An oil tank's lid has a round opening of 72 mm, through which a suction strainer 64 mm in diameter is lifted out for cleaning once the pump above it is off. This piece closes it. From the opening's centre, M8 threads in the 8 mm thick lid lie 56 mm away on two opposite sides, and at right angles to them a pump bracket stands 76 mm away. The suction pipe, 22 mm, rises through the centre in a rubber grommet that snaps into a 32 mm hole in plate 8 mm thick. A flat rubber gasket, 2 mm, lies underneath. The tank has no pressure, but dust and water must stay out. Sixty a year.

Only two screws press on the gasket, so the cover must stay flat between them. A plate of S235, 8 mm thick, does that, and it is also the thickness that the grommet's groove needs. It is cut by laser in one go, with nothing to machine.

The outline is 100 x 140 with corners of 20. Across the narrow way this leaves (100 - 72) / 2 = 14 mm of gasket beside the opening, and 26 mm to the pump bracket. Lengthwise it reaches 14 mm past the screws. Their holes are 9 mm, and the pipe's hole is 32 for the grommet. With the pump off and two screws out, cover, pipe and strainer can be lifted together.

The part in CadQuery (millimetres):

```python
"""Suction cover."""

import cadquery as cq

FREE = {3: 3.4, 4: 4.5, 5: 5.5, 6: 6.6, 8: 9, 10: 11, 12: 13.5, 16: 18, 24: 25, 30: 31}  # clearance holes
LID_T = 8
HATCH_BOLTS = [(0, s * 56) for s in (-1, 1)]

result = (
    cq.Workplane("XY")
    .rect(100, 140)
    .extrude(LID_T)
    .edges("|Z")
    .fillet(20)
    .cut(cq.Workplane("XY").circle(32 / 2).extrude(LID_T))
    .cut(cq.Workplane("XY").pushPoints(HATCH_BOLTS).circle(FREE[8] / 2).extrude(LID_T))
)
```
